We need a cover for the shoulder motor of a welding robot, against spatter and knocks.

Measure from the motor's axis and from the seam where the cover meets the turret casting. Top and bottom are named as on an upright robot; this one hangs, so in use they change places. There the casting's edge is a rounded square, 231 mm across, its lower rear corner cut off. Inside the seam a round step, 223.8 mm in diameter, stands out 17 mm. It has two M5 threads, 9 mm from the seam: one on top, one in front.

The motor is 130 mm square, 164 mm over its corners, and ends 152 mm beyond the seam. Its last 34 mm, the encoder, is only 73 mm square, but for its sockets, which face the rear. Two leads, 11 and 7 mm thick, come in from the rear in a loose loop. The motor gives off heat.

Stay within 200 mm of the seam. Dealers take the cover off to reach the plugs. 200 a year.

The cover continues the casting's outline and slips over the round step, which centres it in height: 0.5 mm clear at the rim, closing to 0.1 mm at the step's end. The rear is open there, so fore and aft the front screw sets it, by drawing the front wall onto the step. Two M5 screws, square to each other, then hold it.

It is 185 mm deep, so about 30 mm stays free behind the motor. The rear wall is open from the rim for some 150 mm of that depth. The leads loop in there, warm air leaves, and the cover comes off without unthreading a cable. The front outer corner is bevelled.

The material is flame-retardant ABS, because of the spatter, with an even 3 mm wall. The sides lean in by about 4°, so the deep shape leaves its mould. The two screw holes lie across the draw and need a slide each; the parting follows the edge of the rear opening. At 200 a year the mould is a long investment.

The model, in CadQuery:

```python
"""Shoulder cover, drawn as on an upright robot: x forward, y outward along the motor's axis, z up. The robot hangs, so in use z points down.

The motor's axis is at x = 75, z = 450, and the seam at y = 45.
"""

import cadquery as cq

CLEARANCE = {5: 5.5}
COVER_WALL = 3
SHOULDER = (75, 450)
DRUM_SEAM = 45
DRUM_LEFT = 62
SHOULDER_COVER = [(-40, 385, 60), (20, 335, 60), (190, 335, 90), (190, 565, 90), (-40, 565, 45)]
SHOULDER_COVER_PLAN = [(-80, 0, 5), (230, 0, 5), (230, 138, 5), (72, 230, 40), (-80, 230, 5)]
SHOULDER_COVER_MOUTH = [(30, 385, 0), (200, 400, 20), (200, 525, 20), (30, 540, 0)]


def corners(workplane, points, grow=0):
    """An outline from its corners (u, v, radius), anticlockwise, moved outward by grow."""
    for i, (u, v, radius) in enumerate(points):
        before, after = points[i - 1], points[(i + 1) % len(points)]
        back, on = (cq.Vector(p[0] - u, p[1] - v).normalized() for p in (before, after))
        centre = cq.Vector(u, v) + (back + on) * (radius / abs(on.cross(back).z))
        outward = (cq.Vector(-back.y, back.x), (back + on).normalized() * -1, cq.Vector(on.y, -on.x))
        start, middle, end = ((centre + n * (radius + grow)).toTuple()[:2] for n in outward)
        workplane = workplane.lineTo(*start) if i else workplane.moveTo(*start)
        if radius:
            workplane = workplane.threePointArc(middle, end)
    return workplane.close()


def shoulder_cover_body(wall=0):
    levels = [(DRUM_SEAM, 0.4 - wall), (DRUM_LEFT, -wall), (240, -13 - wall)]
    sections = [corners(cq.Workplane("XZ", origin=(0, y, 0)), SHOULDER_COVER, grow).val() for y, grow in levels]
    plan = corners(cq.Workplane("XY", origin=(0, 0, 300)), SHOULDER_COVER_PLAN, -wall).extrude(300)
    return (
        cq.Workplane(obj=cq.Solid.makeLoft(sections, True))
        .intersect(plan)
        .edges()
        .filter(lambda e: min(e.startPoint().y, e.endPoint().y) > 100 and e.Length() < 190)
        .fillet(20 - wall)
    )


mouth = corners(cq.Workplane("YZ", origin=(-50, 0, 0)), SHOULDER_COVER_MOUTH).extrude(70)
top_screw = cq.Workplane("XY", origin=(SHOULDER[0], 54, SHOULDER[1] + 112)).circle(CLEARANCE[5] / 2).extrude(5)
front_screw = cq.Workplane("YZ", origin=(SHOULDER[0] + 112, 54, SHOULDER[1])).circle(CLEARANCE[5] / 2).extrude(5)

result = (
    shoulder_cover_body()
    .cut(shoulder_cover_body(COVER_WALL))
    .cut(mouth)
    .cut(top_screw)
    .cut(front_screw)
)
```
